The top cover of a small tracked robot's hull. It keeps out water and mud and braces the frame against racking.

- The frame's top is flat, 380 mm long and 286 mm wide. Positions are from its centre.
- M3 threads in the frame: at x = ±50 and ±150, each at y = ±27 and ±137.5; also at x = ±186, y = ±80.
- At both ends a block 26 mm wide stands 2 mm above the frame, its face at x = ±190. The cover must drop in between the two.
- The teeth of a moving track pass 6.7 mm above the frame's top. Cover and screw heads must stay clear of them.
- No payload rests on it.
- It comes off for service.
- 20 a year.

The cover carries no payload and has little height, so a flat sheet is enough. I choose 1 mm 5052-H32, which resists wet conditions. With button heads 1.65 mm high it leaves 4 mm below the track's teeth.

Laser cutting gives outline and holes in one pass and needs no tool, which suits 20 a year. The sheet is 379 × 286 mm, so it has 0.5 mm of play to each end block and drops in even if the frame is slightly short. The 20 holes are 3.4 mm, which lets the M3 screws find their threads across that length.

The end holes lie 3.5 mm from the edge, which leaves 1.8 mm of metal. That is little, but the frame's end walls are only 8 mm thick. The joint is bedded in sealant that doesn't set, so the deck can be lifted again. It weighs about 0.29 kg.

The part in CadQuery (millimetres):

```python
"""Deck. It is bedded on the frame in a film of sealant that doesn't set, which is left out"""

import cadquery as cq

CLEAR = {3: 3.4, 4: 4.5, 5: 5.5}
HULL_X = 190
PANEL_W = 133
PANEL_T = 10
PANEL_FACE_W = PANEL_W + PANEL_T
BULKHEAD_T = 8
BULKHEAD_X = HULL_X - BULKHEAD_T / 2
INNER_W, INNER_T = 24, 6
COVER_T = 1
DECK_PLAY = 0.5  # at each end, where the deck drops in between the end blocks
COVER_SCREW_X, COVER_SCREW_W, END_SCREW_W = (-150, -50, 50, 150), (INNER_W + INNER_T / 2, 137.5), 80


def corners(x, y, centre=(0, 0)):
    return [(centre[0] + i * x, centre[1] + j * y) for i in (-1, 1) for j in (-1, 1)]


COVER_ROWS = [(x, j * w) for j in (-1, 1) for w in COVER_SCREW_W for x in COVER_SCREW_X]
COVER_ENDS = corners(BULKHEAD_X, END_SCREW_W)
size = (2 * (HULL_X - DECK_PLAY), 2 * PANEL_FACE_W)
thickness = COVER_T
corner = 1

result = (
    cq.Workplane("XY")
    .box(*size, thickness, centered=(True, True, False))
    .edges("|Z")
    .fillet(corner)
    .faces(">Z")
    .workplane(origin=(0, 0, 0))
    .pushPoints(COVER_ROWS + COVER_ENDS)
    .hole(CLEAR[3])
)
```
